A water monitor stands on a round flange above a robot's lid. One leg on each side carries its weight and recoil down to the lid.

Datum: the monitor's vertical axis and the tops of the lid's bosses.

- Flange: stainless steel, 200 mm across, underside 100 mm up. M16 screw tips show in it out to 82 mm sideways from the axis.
- Bosses: 28 mm across, tapped M10, 132 mm to the side, 70 mm ahead of and behind the axis. Screws go in from above.
- The water pipe, 100 mm across, runs between the legs.
- Load on each leg at the flange: 2 kN down, 1.5 kN and 290 N m fore and aft, 0.8 kN sideways.
- Wet; 400 a year.

An upright plate carries the fore-and-aft load in its own plane, and a foot turned outward brings the M10 screws within reach from above. Both come from one 304 plate, laser cut and bent once, with no weld at the most loaded corner. Stainless steel welds to the flange.

The upright stands 83 mm from the axis, just clear of the screw tips. At 10 mm thick its outer face is at 93 mm, where the round flange is 74 mm wide, so the top is 72 mm wide. There, 290 N m gives 290,000 / (10 × 72² / 6) = 34 MPa.

Lower down it widens to 180 mm to reach both screws. At the foot the moment is 440 N m, which lifts one screw with 3.1 kN and presses the other end down as hard. With half of the 2 kN, that end bears 4.1 kN. Its screw is 44 mm from the middle of the upright, where the load has spread over some 64 mm of width: 4,100 × 44 / (64 × 10² / 6) = 169 MPa. The flange holds the upright's top square, so about half of the sideways load's 80 N m reaches the foot, and adds 40,000 / (128 × 10² / 6) = 19 MPa. Together that is 188 MPa, close under the 210 MPa at which 304 yields. The bend has an inside radius of 19 mm, and the screw heads stay clear of it.

The model, in CadQuery:

```python
"""Monitor leg. x runs outward from the upright's inner face, which is 83 mm from the monitor's axis; y runs fore and aft; z = 0 lies on the bosses."""

import cadquery as cq

LID_TOP = 365
BOSS_H = 20
BEND_R = 60
FEED_Z = 425
FLANGE_T = 15
FLANGE_Z = FEED_Z + BEND_R + FLANGE_T
LEG_Y, LEG_T, LEG_SCREWS = 83, 10, [(dx, 132) for dx in (-70, 70)]

FOOT_Z = LID_TOP + BOSS_H

high, toe = FLANGE_Z - FLANGE_T - FOOT_Z, 76
back = [(-90, 0), (90, 0), (90, 55), (36, high), (-36, high), (-90, 55)]
bend = 19 + LEG_T  # outer radius

leg = (
    cq.Workplane("XZ")
    .moveTo(toe, 0)
    .lineTo(bend, 0)
    .tangentArcPoint((0, bend), relative=False)
    .lineTo(0, high)
    .lineTo(LEG_T, high)
    .lineTo(LEG_T, bend)
    .tangentArcPoint((bend, LEG_T), relative=False)
    .lineTo(toe, LEG_T)
    .close()
    .extrude(90, both=True)
    .intersect(cq.Workplane("YZ").polyline(back).close().extrude(toe))
)

screws = (
    cq.Workplane("XY")
    .pushPoints([(y - LEG_Y, dx) for dx, y in LEG_SCREWS])
    .circle(11 / 2)
    .extrude(LEG_T)
)

result = leg.cut(screws)
```
